The stalk carries a warning beacon beside a mower's hood and leads its 3 mm cable up under cover. It starts from an upright steel post of 20 mm diameter, the datum, at a chosen level, and must end 388 mm above that level and 214 mm outboard of the post's axis, under the 10 mm centre hole of the beacon's floor plate; the hood's side stands up to 160 mm outboard of the post and must stay clear. Branches and hands push the beacon, 20 mm above its floor plate, with up to 150 N towards or away from the post, rain and wash water must not run in at the cable's entry, where a rubber bush for a 10 mm hole keeps the cable off the edge, and 300 are needed a year.

A tube does both jobs, as arm and as cable duct. I take 18 mm outside and 12 mm inside, so the 3 mm cable pulls through easily. One bend of 54 mm radius, three times the diameter, turns it from level to upright and keeps it outside the hood.

The weakest place is the 10 mm hole where the cable enters, 35 mm from the post's axis. A push of 150 N on the beacon bends the level part with 150 × 0.408 = 61 N m. With the hole in its wall the tube keeps a modulus of about 220 mm³, so the stress is about 280 MPa. S235 would yield there; S355 holds.

The hole is on the underside, where water drips off and doesn't run in. The inner end is cut to a 20 mm hollow, so it sits snugly against the post for welding.

CAD program (build123d, mm):

```python
"""Stalk. x is measured from the mower's middle, y from the post's axis and z from the ground: the post's axis stands at x = -420, the chosen level is z = 470, and outboard is -x."""

from build123d import *

STAY = (332, 420)                                            # 420 is the post's distance from the mower's middle; 332 doesn't shape this part
BEACON_AT, STALK_D, STALK_Z = (-634, STAY[0], 858), 18, 470
HANGING = (Align.CENTER, Align.CENTER, Align.MAX)
FLIP = Rot(180, 0, 0)


def drill(places, diameter, depth, mode=Mode.SUBTRACT):
    """A hole at each place, against its z axis."""
    with Locations(*[place * Pos(0, 0, 1) for place in places]):
        Cylinder(diameter / 2, depth + 1, align=HANGING, mode=mode)


def ring(outer, inner):
    return Face(Wire.make_circle(outer / 2), [Wire.make_circle(inner / 2)])


STAY_D = 20
STALK_R, STALK_INLET, STALK_END = 54, -455, -STAY[1] - 4.6

x, _, top = BEACON_AT
with BuildPart() as part:
    with BuildLine(Plane.XZ):
        FilletPolyline((x, top), (x, STALK_Z), (STALK_END, STALK_Z), radius=STALK_R)
    sweep(Pos(x, 0, top) * ring(STALK_D, STALK_D - 6))
    drill([Pos(-STAY[1], 0, STALK_Z + STALK_D)], STAY_D, 2 * STALK_D)
    drill([Pos(STALK_INLET, 0, STALK_Z - STALK_D / 2) * FLIP], 10, STALK_D / 2)

result = part.part
```
